Design the disc that a gem cutter's lap lies on. Heights are from its top face, z 0, on the spindle's axis.

The lap is 152.4 mm across and 8 thick, with a 12.7 bore. A nut and a 37 mm washer press it down from above, and friction must pass 0.35 N m to it at up to 1,500 rpm. The cutter presses with 8 N, out to the rim.

The spindle has a ground seat of 12.73 mm from z -18 to z -0.5, above a shoulder 16 mm across. Below stands the bearing housing, 38 mm across, with its top at z -22 and its flange screws' heads at z -44. Gritty water runs off the lap and must not reach the upper bearing, which is flush with the housing's top.

The lap must run flat, and nothing is machined after assembly. 200 a year.

Since the disc cannot be skimmed on its spindle, its face has to come out square to its bore. I turn it from 6061 bar and cut the top face and the 12.7 mm bore in one chucking. The bore runs the full 18 mm down to the spindle's shoulder, and the 0.03 mm press fit over that length holds the disc square.

The plate is 100 mm across and 7 thick, which supports the lap to within 26 mm of its rim. Under it the hub is 52 mm across and continues as a skirt to z -26, bored 44 mm. The skirt hangs 4 mm below the housing's top with 3 mm of clearance all round, so water is thrown off its edge outside the bearing. It stays 18 mm above the screw heads. Edges are broken by 0.5 mm.

CAD program (FreeCAD, mm):

```python
"""Platen."""

import FreeCAD as App
import Part
from FreeCAD import Vector

EDGE = 0.5
LAP_BORE = 12.7
PLATEN_D, PLATEN_T, PLATEN_HUB, SKIRT_D, SKIRT_IN, SKIRT_H = 100, 7, 18, 52, 44, 8  # the long hub stands it square on the spindle

skirt = -PLATEN_HUB - SKIRT_H
profile = Part.makePolygon([
    Vector(LAP_BORE / 2, 0, 0),
    Vector(PLATEN_D / 2 - EDGE, 0, 0),
    Vector(PLATEN_D / 2, 0, -EDGE),
    Vector(PLATEN_D / 2, 0, -PLATEN_T + EDGE),
    Vector(PLATEN_D / 2 - EDGE, 0, -PLATEN_T),
    Vector(SKIRT_D / 2, 0, -PLATEN_T),
    Vector(SKIRT_D / 2, 0, skirt + EDGE),
    Vector(SKIRT_D / 2 - EDGE, 0, skirt),
    Vector(SKIRT_IN / 2, 0, skirt),
    Vector(SKIRT_IN / 2, 0, -PLATEN_HUB),
    Vector(LAP_BORE / 2 + EDGE, 0, -PLATEN_HUB),
    Vector(LAP_BORE / 2, 0, -PLATEN_HUB + EDGE),
    Vector(LAP_BORE / 2, 0, 0),
])

result = Part.Face(profile).revolve(Vector(0, 0, 0), Vector(0, 0, 1), 360)
Part.show(result)
```
